Some 3,000 air cylinders a year need their rod lengthened to reach a carriage. The rod's end face is the datum. It is 9.4 mm across at its edge and has an M6 thread with 10 mm of full depth. Your part screws in there and must seat on that face.

The carriage's clamp grips a plain 10 mm round over the last 20 mm before the tip, and the tip belongs 40 to 54 mm from the datum. Fitters tighten it with an 8 mm spanner while another holds the rod.

When the cylinder stops the carriage, your part takes 1.3 kN push at one end of the stroke and 1.4 kN pull at the other. It carries 24 N sideways at the tip during setting-up. Use is indoors.

Bright bar of C45 at 10 mm already has the clamp's diameter, so only the stud, the tip and two flats are cut. The pin is 45 mm long.

The flats are 8 mm across and lie 7 to 17 mm from the shoulder. That leaves 27.5 mm of plain round before the 0.5 mm tip chamfer, more than the clamp's 20 mm.

The M6 stud is 9 mm long, so it can't bottom in 10 mm of thread before the shoulder seats. A relief, 4.5 mm across and 2 mm wide, lets the thread end clear of the shoulder. It is also the weakest section. The side load gives 24 × 47 / 8.95 = 126 MPa there even if the shoulder gave no support, and the pull gives 1,400 / 15.9 = 88 MPa. C45 carries either with room to spare.

CAD program (OpenSCAD, mm):

```openscad
// Extension pin. Shoulder at z = 0.

$fn = 96;

JOINT_BREAK = 0.2;              // edges where rod and pin meet
NOSE_THREAD = 6;                // ISO 21287 tapped rod end M6
PIN_D = 10;
PIN_L = 45;
PIN_CHAMFER = 0.5;
PIN_FLATS = 8;
PIN_FLATS_AT = 7;
PIN_FLATS_L = 10;
STUD_L = 9;
RELIEF_D = 4.5;
RELIEF_W = 2;

// Round piece about Z from the (diameter, z) corners of its half section.
module round_piece(points) {
    rotate_extrude()
        polygon([for (p = points) [p[0] / 2, p[1]]]);
}

start = (NOSE_THREAD - RELIEF_D) / 2;

difference() {
    round_piece([
        [0, PIN_L], [PIN_D - 2 * PIN_CHAMFER, PIN_L], [PIN_D, PIN_L - PIN_CHAMFER],
        [PIN_D, JOINT_BREAK], [PIN_D - 2 * JOINT_BREAK, 0],
        [RELIEF_D, 0], [RELIEF_D, -RELIEF_W], [NOSE_THREAD, -RELIEF_W],
        [NOSE_THREAD, start - STUD_L], [RELIEF_D, -STUD_L], [0, -STUD_L]
    ]);

    for (side = [-1, 1])
        translate([side * (PIN_FLATS + PIN_D) / 2, 0, PIN_FLATS_AT + PIN_FLATS_L / 2])
            cube([PIN_D, PIN_D, PIN_FLATS_L], center = true);
}
```
